The left arm of a toy robot closes round its shoulder swivel and its lamp; this is the rear half. From the shoulder axis at the torso's flank, x outward and y up, screws pass into the front half at (9.5, 12.5) and (28.5, -22.8). The swivel has a 10 mm neck, a 14 mm collar that ends at x = 3.9, and an O-ring, 7 mm bore and 2 mm cord, centred at x = 5. On that ring the arm must slip at 40 to 65 mN·m. A torso edge 14.5 mm below the axis is there to stop it after 21°. The arm's mouth is at (31.8, -41.5), its axis tilted 10°; it holds a lens flange 32.6 mm across and 1.1 mm thick, and a 26 mm round board. The board's two 0.7 mm leads come through the swivel's hollow 9 mm stem, which ends at x = 9.6, and pass a wall in the upper arm; a tie behind that wall takes their pull. A trim ring of 40.3 mm bore, 5 mm wide, sits at x = 7.8 and leans 13°. Loads are 70 N outward and a 0.45 N·m twist. 100,000 a year.

Everything in the arm is held by closing two shells, so this half is mostly seats. It is moulded in ABS with 1.6 mm walls, open at the plane where the halves meet.

A wall about 1.6 mm thick crosses the shoulder with half of a 10.4 mm seat. The O-ring measures 11 mm outside, so it is squeezed by 0.3 mm, 15 % of its cord. Its friction carries the arm and lets it slip. The seat flares at the joint so that closing doesn't nip the rubber.

Past the slip, half of a 4.4 mm peg meets the torso's edge. It takes (450 - 40)/14.5 = 28 N, about 20 MPa at its root. The pull goes to the collar: 35 N on this half's 36 mm² is 1 MPa.

Lens and board each drop into a groove with a flat that keeps them from turning. The trim ring flexes over low swellings and snaps behind two barbs, so it needs no glue. The screws sit in deep wells at the back, out of sight from the front.

CAD program (build123d, mm):

```python
"""Left arm back."""

import math
from functools import cache
from build123d import *

DRAFT = 0.7
PLAY = 0.2  # of moulded running fits, on the diameter
PILOT_D = 1.9
CLEAR_D = 2.5
BOSS_D = 4.6
BOSS_DRAFT, PIN_DRAFT, LEAD_IN = 0.8, 0.55, 0.3
WELL_D, WELL_WALL, WELL_FLOOR, NOSE = 5.0, 1.3, 1.6, 1.0  # the boss's nose stands in a socket of the well
ARM_WALL = 1.6
PAULDRON_R, PAULDRON_X, PAULDRON_TILT, PAULDRON_CROWN, ARMPIT_CROWN = 20.6, 19, 19, 46, 220
RING_SEAT_R = 19.75
RING_X = 7.8
RING_TILT = 13
RING_W = 5
RING_TAPER = 3.5
RING_PLAY, PIP_R, BARB_H, BARB_L, BARB_W, BARBS = 0.3, 5, 1.05, 2.6, 4, (-7, 7)  # the ring flexes over four pips and snaps behind two barbs
UPPER_ARM_AT, UPPER_ARM_SLOPE = (9, -4.5), 34
UPPER_ARM = [(7.8, 0), (7.8, 12.5), (9.3, 13, 0.6), (9.3, 15.5, 0.6), (8.6, 16), (8.6, 20)]  # radius, length
CUFF_AT, FOREARM_SPLAY = (31.8, -41.5), 10
FOREARM = [(14, 0), (17.6, 0.2, 1.2), (18.6, 2.2, 2), (17.6, 4.2, 1.2), (16.5, 4.6), (16.3, 6.5), (15.6, 6.8), (14.4, 18), (13.9, 18.2)], [(12.7, 23), (10.3, 28), (6.5, 31.7), (2, 33)]
FOREARM_ROOM = ([(15, -1), (15, 1.25), (16.5, 1.4), (16.5, 2.8), (14.4, 3), (13.9, 7), (11.8, 7.5), (11.8, 8.7), (13.2, 8.8), (13.2, 10.1), (11.8, 10.2), (11.8, 11.4), (13.4, 11.9)],
                [(12.5, 17), (11.1, 22.6), (9, 27.1), (5.7, 30.3), (2, 31.4)])
BUTTON_UP, BUTTON_D, BUTTON_Z = 16.5, 9, 16
FOREARM_SEAM = (11.6, 26.2, 0.6)  # a groove above the button: radius, length, its own radius
DOME_FLANGE = (32.6, 1.1)
DOME_FLAT = 15.3
DOME_SEAT = 1.55
HAND_BOARD_FLAT = 11.8
HAND_BOARD_UP = 9.95
GRIP_AT = 8
GRIP_T = 1.2
GRIP_D = 1.5
FOREARM_SCREW_UP, PAULDRON_SCREW = 19, (9.5, 12.5)
HUB_D = 10
HUB_COLLAR = (14, 3.9)
STEM_D = 9
STEM_END = 9.6
O_RING = (7, 2)
O_RING_SQUEEZE = 0.3
O_RING_WALL = 1.7
O_RING_X = HUB_COLLAR[1] + O_RING[1] / 2 + 0.05
HUB_BOX, HUB_BOX_T = [(0.8, 8.7), (7.6, 5.9)], 1.4
ARM_PEG_R = 14.5
ARM_PEG_D = 4.4
ARM_PEG_L = 2.6


def polar(at, length, angle):
    return at[0] + length * math.cos(math.radians(angle)), at[1] + length * math.sin(math.radians(angle))


def bearing(a, b):
    return math.degrees(math.atan2(b[1] - a[1], b[0] - a[0]))


FOREARM_SCREW = polar(CUFF_AT, FOREARM_SCREW_UP, 90 + FOREARM_SPLAY)
ARM_SCREWS = [FOREARM_SCREW, PAULDRON_SCREW]


def lean(length, draft):
    return abs(length) * math.tan(math.radians(draft))


def oblong(x0, x1, y0, y1, r=0):
    return [(x0, y0, r), (x1, y0, r), (x1, y1, r), (x0, y1, r)]


def outline(points, inset=0.0, z=0.0):
    """The wire round the corners (x, y) or (x, y, radius), moved inward by inset."""
    if sum(a[0] * b[1] - a[1] * b[0] for a, b in zip(points, points[1:] + points[:1])) < 0:
        points = points[::-1]
    corners = []
    for before, here, after in zip(points[-1:] + points[:-1], points, points[1:] + points[:1]):
        a, b = (Vector(q[0] - p[0], q[1] - p[1]).normalized() for p, q in ((before, here), (here, after)))
        turn = math.atan2(a.cross(b).Z, a.dot(b))
        inward = Vector(0, 0, 1).cross(a + b).normalized()
        tip = Vector(here[0], here[1], z) + inward * (inset / math.cos(turn / 2))
        r = max(here[2] - math.copysign(1, turn) * inset, 0.1) if here[2:] and here[2] else 0
        run = r * abs(math.tan(turn / 2))
        corners.append((tip - a * run, tip + inward * math.copysign(r / math.cos(turn / 2) - r, turn), tip + b * run))
    edges = []
    for (start, middle, end), following in zip(corners, corners[1:] + corners[:1]):
        if (end - start).length > 1e-6:
            edges.append(Edge.make_three_point_arc(start, middle, end))
        edges.append(Edge.make_line(end, following[0]))
    return Wire(edges)


def slab(points, z0, z1, draft=DRAFT, inset=0.0):
    """The outline drawn from z0 to z1, narrowing by the draft."""
    if not draft:
        return Solid.extrude(Face(outline(points, inset, z0)), (0, 0, z1 - z0))
    return Solid.make_loft([outline(points, inset, z0), outline(points, inset + lean(z1 - z0, draft), z1)], ruled=True)


def post(at, d, z0, z1, draft=0.0):
    """A round post or hole, d across at z0, narrowing by the draft."""
    base = Plane((*at, z0), x_dir=(0.6, 0.8, 0), z_dir=(0, 0, z1 - z0))
    if not draft:
        return Solid.make_cylinder(d / 2, abs(z1 - z0), base)
    return Solid.make_cone(d / 2, d / 2 - lean(z1 - z0, draft), abs(z1 - z0), base)


def bar(a, b, width, z0, z1, draft=0.0):
    """A rib or slot with round ends about a and b."""
    way, ends = bearing(a, b), []
    for z, r in ((z0, width / 2), (z1, width / 2 - lean(z1 - z0, draft))):
        p, q = ([(*polar(c, r, way + k), z) for k in angles] for c, angles in ((b, (-90, 0, 90)), (a, (90, 180, 270))))
        ends.append(Wire([Edge.make_three_point_arc(*p), Edge.make_line(p[2], q[0]), Edge.make_three_point_arc(*q), Edge.make_line(q[2], p[0])]))
    return Solid.make_loft(ends, ruled=True) if draft else Solid.extrude(Face(ends[0]), (0, 0, z1 - z0))


def turned(profile, at=(0, 0, 0), way=(0, 0, 1), inset=0.0, curve=()):
    """The solid that a profile of (radius, length, corner radius) sweeps round an axis. curve: points through which it then flows on."""
    seam = Vector((0, 0, -1) if not way[2] else (-0.6, 0.8, 0))
    side = Plane(at, x_dir=seam, z_dir=seam.cross(Vector(way)))
    last = (curve or profile)[-1]
    edges = outline([(-inset, profile[0][1]), *profile, *curve[-1:], (-inset, last[1])], inset).edges()
    if curve:
        chord = (Vector(profile[-1][:2]) + Vector(last)) / 2
        edges = [Edge.make_spline([Vector(p) for p in (profile[-1][:2], *curve)]) if (e.center() - chord).length < 1e-4 else e for e in edges]
    return Solid.revolve(side * Face(Wire(edges)), 360, Axis(at, way))


def ball(at, r, poles=(0, 0, 1), seam=(-1, 0, 0)):
    return Solid.make_sphere(r, Plane(at, x_dir=seam, z_dir=poles))


def above(z, size=400):
    return Solid.make_box(size, size, size, Plane((-size / 2, -size / 2, z)))


def common(a, *others):
    """The solids that a shares with the others."""
    shared = a.intersect(Compound(list(others)) if len(others) > 1 else others[0])
    return list(shared.solids())


def one(shape):
    solid, = shape.solids()
    return solid


def stud(at, d, z0, z1, draft=0.0):
    """A post with a lead-in at its end."""
    length = abs(z1 - z0)
    r = d / 2 - lean(length - LEAD_IN, draft)
    return turned([(d / 2, 0), (r, length - LEAD_IN), (r - LEAD_IN, length)], (*at, z0), (0, 0, z1 - z0))


def mouthed(at, d, z0, z1, draft=0.0):
    """A hole with a lead-in at its mouth."""
    length = abs(z1 - z0)
    return turned([(d / 2 + LEAD_IN * 0.8, 0), (d / 2, LEAD_IN), (d / 2 - lean(length - LEAD_IN, draft), length)], (*at, z0), (0, 0, z1 - z0))


def pilot(at, z0, z1):
    """The hole in which a tapping screw cuts its thread."""
    return mouthed(at, PILOT_D, z0, z1, PIN_DRAFT)


def boss(at, end, depth=40):
    """A screw boss that rises from its end into the shell above."""
    return post(at, BOSS_D, end, end + 45, -BOSS_DRAFT) - pilot(at, end, end + depth)


def nose(at):
    return stud(at, BOSS_D - 0.05, 0, -NOSE, BOSS_DRAFT) - mouthed(at, PILOT_D + 0.1, -NOSE, 1)


def well(at, wall=WELL_WALL):
    """The tube round a sunk screw, from the parting plane into the shell above."""
    return post(at, WELL_D + 2 * wall, 0, 45, -DRAFT)


def well_bores(at):
    return [post(at, WELL_D, NOSE + WELL_FLOOR, 45, -DRAFT), post(at, CLEAR_D, -1, 5), mouthed(at, BOSS_D + PLAY, 0, NOSE, 1)]


def slanted(x, tilt):
    return Plane((x, 0, 0), x_dir=(0, 0, -1), z_dir=(*polar((0, 0), 1, -tilt), 0))


def along_forearm(profile, curve):
    return turned(profile, (*CUFF_AT, 0), (*polar((0, 0), 1, 90 + FOREARM_SPLAY), 0), curve=curve)


def along_upper_arm(profile):
    return turned(profile, (*UPPER_ARM_AT, 0), (*polar((0, 0), 1, -UPPER_ARM_SLOPE), 0))


def pauldron(r, wall):
    with BuildPart() as cap:
        add(turned([(r, -2), (r, 30)], way=(1, 0, 0)))
        add(ball((*polar((PAULDRON_X, 0), -PAULDRON_CROWN, -PAULDRON_TILT), 0), PAULDRON_CROWN - wall), mode=Mode.INTERSECT)
        fillet(cap.faces().filter_by(GeomType.SPHERE)[0].edges(), 3 - wall)
        add(ball((ARMPIT_CROWN, 0, 0), ARMPIT_CROWN - wall, seam=(1, 0, 0)), mode=Mode.INTERSECT)
    return one(cap.part)


def ring_seat(grow=0.0):
    """The slight taper that carries the shoulder ring."""
    return turned([(RING_SEAT_R + grow + lean(x, 0.7) * math.copysign(1, x), x) for x in (-6, 26)], way=(1, 0, 0))


@cache
def arm_skin():
    round_seat = one(turned([(24, -5), (24, 25)], way=(1, 0, 0)) - ring_seat())
    r, up, cord = FOREARM_SEAM
    seam = Solid.make_torus(r, cord, Plane((*polar(CUFF_AT, up, 90 + FOREARM_SPLAY), 0), x_dir=(0, 0, -1), z_dir=(*polar((0, 0), 1, 90 + FOREARM_SPLAY), 0)))
    with BuildPart() as skin:
        add(pauldron(PAULDRON_R, 0))
        add(round_seat.split(slanted(RING_X + RING_W / 2, RING_TILT + RING_TAPER), Keep.BOTTOM), mode=Mode.SUBTRACT)
        add(along_upper_arm(UPPER_ARM))
        split(bisect_by=Plane.XY)
        add(along_forearm(*FOREARM).split(Plane.XY) - seam)
    return one(skin.part)


def arm_room(wall=ARM_WALL):
    r = UPPER_ARM[0][0] - wall
    return [pauldron(RING_SEAT_R - wall, wall), along_upper_arm([(1, -1.5), (r, -1), (r, 21), (1, 22)])]


def hub_bore(d, x0, x1):
    return turned([((d + PLAY) / 2, x0), ((d + PLAY) / 2, x1)], way=(1, 0, 0))


def hub_box(wall):
    return slab(HUB_BOX + [(x, -y) for x, y in HUB_BOX[::-1]], -1 if wall else -2, 22, -PIN_DRAFT if wall else PIN_DRAFT, -wall)


def o_ring_wall():
    """Across the hub's box. Its seat is flared at the parting, so that the halves close without nipping the ring."""
    r, x0, x1 = O_RING[0] / 2 + O_RING[1] - O_RING_SQUEEZE, O_RING_X - O_RING_WALL / 2, O_RING_X + O_RING_WALL / 2
    wall = slab(oblong(x0 + 0.1, x1 - 0.1, -HUB_BOX[0][1] + 0.9, HUB_BOX[0][1] - 0.9), -1, 22, -PIN_DRAFT)
    return wall.cut(turned([(r, x0 - 1), (r, x1 + 1)], way=(1, 0, 0)), slab(oblong(x0 - 2, x1 + 2, -r - 0.9, r + 0.9), -1.2, 1.6, 22))


def barb(y):
    """A ramp beside the ring's inner edge."""
    edge = RING_X - RING_W / 2 - 0.15 + y * math.tan(math.radians(RING_TILT - RING_TAPER))
    ramp = turned([(RING_SEAT_R - 0.2, edge - BARB_L - 1), (RING_SEAT_R + BARB_H + 0.35, edge + 1)], way=(1, 0, 0))
    return common(Pos(edge, y) * Rot(0, 0, RING_TAPER - RING_TILT) * slab(oblong(-BARB_L, 0, -BARB_W / 2, BARB_W / 2), RING_SEAT_R - 3, 25), ramp)[0]


def pip(y):
    """A shallow swelling under the ring, which centres it."""
    x = RING_X + y * math.tan(math.radians(RING_TILT))
    reach = RING_SEAT_R + lean(x, 0.7) + RING_PLAY - 0.02 - PIP_R
    return ball((x, *polar((0, 0), reach, math.degrees(math.acos(y / RING_SEAT_R)))), PIP_R, (1, 0, 0), (0, 0, -1))


@cache
def arm_half(front):
    button = polar(CUFF_AT, BUTTON_UP, 90 + FOREARM_SPLAY)
    keys = [Pos(*CUFF_AT) * Rot(0, 0, FOREARM_SPLAY) * slab(oblong(-18, -flat - 0.18, up - 1.9, up + 0.9), -1, 8, -PIN_DRAFT)
            for flat, up in ((HAND_BOARD_FLAT, HAND_BOARD_UP), (DOME_FLAT, DOME_SEAT + DOME_FLANGE[1]))]
    grip = along_upper_arm([(7, GRIP_AT - 0.15), (7, GRIP_AT + GRIP_T + 0.15)]) - along_upper_arm(
        [(7.5, GRIP_AT - 1), (7.5, GRIP_AT - 0.1), (GRIP_D / 2, GRIP_AT), (GRIP_D / 2, GRIP_AT + GRIP_T), (7.5, GRIP_AT + GRIP_T + 0.1), (7.5, GRIP_AT + GRIP_T + 1)])
    with BuildPart() as room:
        add([*arm_room(), along_forearm(*FOREARM_ROOM)])
        add([boss(at, -NOSE) if front else well(at) for at in ARM_SCREWS], mode=Mode.SUBTRACT)
        add([hub_box(HUB_BOX_T) - hub_box(0), o_ring_wall(), *keys, grip], mode=Mode.SUBTRACT)
    with BuildPart() as shell:
        add([arm_skin(), *[pip(y) for y in BARBS]])
        add(common(turned([(ARM_PEG_D / 2 - 0.4, -ARM_PEG_L), (ARM_PEG_D / 2, 0.4 - ARM_PEG_L), (ARM_PEG_D / 2, 1)], (0, -ARM_PEG_R, 0), (1, 0, 0)), above(0)))
        if front:
            add(turned([(BUTTON_D / 2 + 0.8, 11), (BUTTON_D / 2, BUTTON_Z - 0.8), (BUTTON_D / 2 - 0.9, BUTTON_Z - 0.7), (BUTTON_D / 2 - 1.1, BUTTON_Z), (2, BUTTON_Z)], (*button, 0)))
            add([bar(polar(button, 1.7, a), polar(button, -1.7, a), 0.7, BUTTON_Z - 0.3, BUTTON_Z + 1) for a in (FOREARM_SPLAY, FOREARM_SPLAY + 90)], mode=Mode.SUBTRACT)
        else:
            add([barb(y) for y in BARBS])
        add(room.part, mode=Mode.SUBTRACT)
        add([hub_bore(HUB_D, -1, 2), hub_bore(STEM_D, HUB_BOX[1][0] - 0.5, STEM_END + 1)], mode=Mode.SUBTRACT)
        if front:
            add([nose(at) for at in ARM_SCREWS])
        else:
            add([bore for at in ARM_SCREWS for bore in well_bores(at)], mode=Mode.SUBTRACT)
    return shell.part


result = arm_half(False).mirror(Plane.XY)
```
